This base joins wheels, frame and bumper of a delivery robot, 310 kg laden. Datum: middle of the drive axle, x left, y rearward; 50 a year.
- On top: rails 50.8 wide along x ±285 (y −295 to 325) and y ±215.
- Below, castors at (±285, ±285): M8, 80 × 60.
- Arm brackets: M6 at x ±106.5 and ±130.5, y −152 and −178. Travel stops: M8 at (±118.5, 160).
- Arms and motors rise through it within x ±146, y ±136.
- Wheels: 150 diameter, x ±150 to ±190, axle 53 below its underside, rising 12; drawn off 28 outward.
- Bumper ring, inner face: x ±374; y ±446 from |x| 94 to 189, then sloping to (±374, ±409); y ±428 in the middle. It floats 30 in y and 6 in x, then rests on this part.
- Ring mounts: M6 at (±170, ±325), (±338, ±100).
- Switches: M4 at (−53, −340), (−53, −360), (53, 340), (53, 360); leads pass up nearby.
- Cable grommet: 16 hole at (321, 176).

Everything here lies in one plane, so one flat piece of 4.76 mm S235 does it. It is laser-cut, and powder-coated once the rails are welded on.

The outline follows the bumper ring's inner face, 30 mm back in y and 6 mm in x, so the edge itself ends the float. That makes it 736 × 832 mm. In the middle the edge steps back to y ±397, a gap of 31 mm, so the ring's stiff corners land first.

The central opening is 304 mm wide for arms and motors. Beside each wheel it widens to x ±222: a wheel drawn off by 28 mm reaches 218. The bays run to y ±72, because a fully raised wheel cuts the plate's plane at ±63.

Two windows, 300 × 68 mm with 20 mm corners, let the switch leads up. Castor and stop holes are 9 mm, the M6 holes 6.6 and the M4 holes 4.5, all medium clearance.

The model, in FreeCAD:

```python
"""Chassis plate. Its edge ends the bumper's float. Arms and motors swing through its opening; the bays leave room to draw each wheel off its shaft.
The origin is on the floor under the middle of the drive axle: the axle is at z = 75, the plate's underside at z = 128."""

import math

import FreeCAD as App
import Part
from FreeCAD import Vector

SHEET = 3.04
PLATE = 4.76
WALL = 3
CLEAR = {4: 4.5, 6: 6.6, 8: 9}  # clearance holes, ISO 273 medium
BUMPER_CORNER_R = 32
BUMPER_GAP = 3
BUMPER_X, BUMPER_Y, BUMPER_KNEE_X, BUMPER_CORNER_Y, NOTCH_Y = 380, -452, 190, -414, -431
FLOAT, SIDE_FLOAT = 30, 6  # to the chassis plate's edge; from its creep of 0.2 m/s the laden robot stops in 22
BAND_FROM = 94
MOUNT_AT = [(170, -325), (338, -100)]
SWITCH_AT = (-33, -350)
SWITCH_SCREWS = [(-20, -10), (-20, 10)]
CHASSIS_Z = 128
RAIL_X = 285
CASTER_Y = 285
CASTER_HOLES = (80, 60)
CASTER_AT = [(x, y) for y in (-CASTER_Y, CASTER_Y) for x in (RAIL_X, -RAIL_X)]
WHEEL_W = 40
TRACK = 340
HUB_L = 28
WHEEL_IN = (TRACK - WHEEL_W) / 2
SPLIT = 91
CASE_FACE = 146
CASE_TO = 136
CASE_MID = (SPLIT + CASE_FACE) / 2
BRACKET_SCREWS = [(x, CASE_MID + s * 12) for x in (152, 178) for s in (1, -1)]
STOP_Y = 160
BOWDEN_AT, BOWDEN_HOLE = (321, 176), 16
SIDES = (1, -1)


def corners(width, height):
    return [(s * width / 2, t * height / 2) for t in SIDES for s in SIDES]


def mirrored(half):
    """A whole outline from its +x half."""
    return [*half, *[(-x, y, *r) for x, y, *r in half[::-1]]]


def outline(points, z):
    """A polygon of (x, y, corner radius)."""
    spots = [Vector(x, y, z) for x, y, _ in points]
    arcs = []
    for k, spot in enumerate(spots):
        radius = points[k][2]
        back = (spots[k - 1] - spot).normalize()
        ahead = (spots[(k + 1) % len(spots)] - spot).normalize()
        half = back.getAngle(ahead) / 2
        reach = radius / math.tan(half)
        middle = spot + (back + ahead).normalize() * (radius / math.sin(half) - radius)
        arcs.append((spot + back * reach, middle, spot + ahead * reach))
    edges = []
    for k, (start, middle, end) in enumerate(arcs):
        edges.append(Part.Arc(start, middle, end).toShape())
        edges.append(Part.LineSegment(end, arcs[(k + 1) % len(arcs)][0]).toShape())
    return Part.Face(Part.Wire(edges))


def rectangle(x0, x1, y0, y1, radius, z):
    return outline([(x, y, radius) for x, y in ((x0, y0), (x1, y0), (x1, y1), (x0, y1))], z)


def shifted(points, distance):
    """The polyline that lies distance to the left of points."""
    spots, out = [Vector(*p[:2], 0) for p in points], []
    ways = [b - a for a, b in zip(spots, spots[1:])]
    for k, spot in enumerate(spots):
        first, last = (Vector(-w.y, w.x, 0).normalize() for w in (ways[max(k - 1, 0)], ways[min(k, len(ways) - 1)]))
        moved = spot + (first + last) * (distance / (1 + first.dot(last)))
        out.append((moved.x, moved.y))
    return out


BUMPER_EDGE = [(BUMPER_KNEE_X, BUMPER_Y, 200), (BUMPER_X, BUMPER_CORNER_Y, BUMPER_CORNER_R)]


def band_line(inset):
    """From the notch round a corner to the end of a leg, inset from the bumper's top edge."""
    knee, corner = BUMPER_EDGE
    start, first, second, end = shifted([(BAND_FROM, BUMPER_Y), knee, corner, (BUMPER_X, -BUMPER_GAP / 2)], inset)
    return [start, (*first, knee[2] - inset), (*second, corner[2] - inset), end]


BAND_IN = band_line(WALL + SHEET)
BRACKET_HOLES = [(s * z, -x) for s in SIDES for x, z in BRACKET_SCREWS]
CASTER_SCREWS = [(x + dx, y + dy) for x, y in CASTER_AT for dx, dy in corners(*CASTER_HOLES)]


def both_ways(points):
    return [(s * x, s * y, *r) for s in SIDES for x, y, *r in points]


MOUNTS, SWITCH_HOLES = both_ways(mirrored(MOUNT_AT)), both_ways([(SWITCH_AT[0] + x, SWITCH_AT[1] + y) for x, y in SWITCH_SCREWS])

REACH = 8
low, through = CHASSIS_Z - REACH, 2 * REACH


def drills(points, diameter):
    return [Part.makeCylinder(diameter / 2, through, Vector(x, y, low)) for x, y in points]


room = WHEEL_IN + WHEEL_W + HUB_L + 4
(ear, nose), knee, corner = [(x, y + FLOAT, *r) for x, y, *r in BAND_IN[:3]]
notch = NOTCH_Y + WALL + FLOAT + 1
front = mirrored([(ear, notch, 6), (ear, nose, 6), knee, (corner[0] - SIDE_FLOAT, *corner[1:])])
plate = outline(both_ways(front[4:] + front[:4]), CHASSIS_Z).extrude(Vector(0, 0, PLATE))

openings = [outline(mirrored([(CASE_FACE + 6, -CASE_TO - 2, 6), (CASE_FACE + 6, -72, 4), (room, -72, 6), (room, 72, 6), (CASE_FACE + 6, 72, 4), (CASE_FACE + 6, CASE_TO + 5, 6)]), low)]
for s in SIDES:
    openings.append(rectangle(-150, 150, *sorted((s * 262, s * 330)), 20, low))
cuts = [opening.extrude(Vector(0, 0, through)) for opening in openings]
cuts += drills(CASTER_SCREWS + mirrored([(CASE_MID, STOP_Y)]), CLEAR[8])
cuts += drills(BRACKET_HOLES + MOUNTS, CLEAR[6])
cuts += drills(SWITCH_HOLES, CLEAR[4])
cuts += drills([BOWDEN_AT], BOWDEN_HOLE)

result = plate.cut(cuts)
Part.show(result)
```
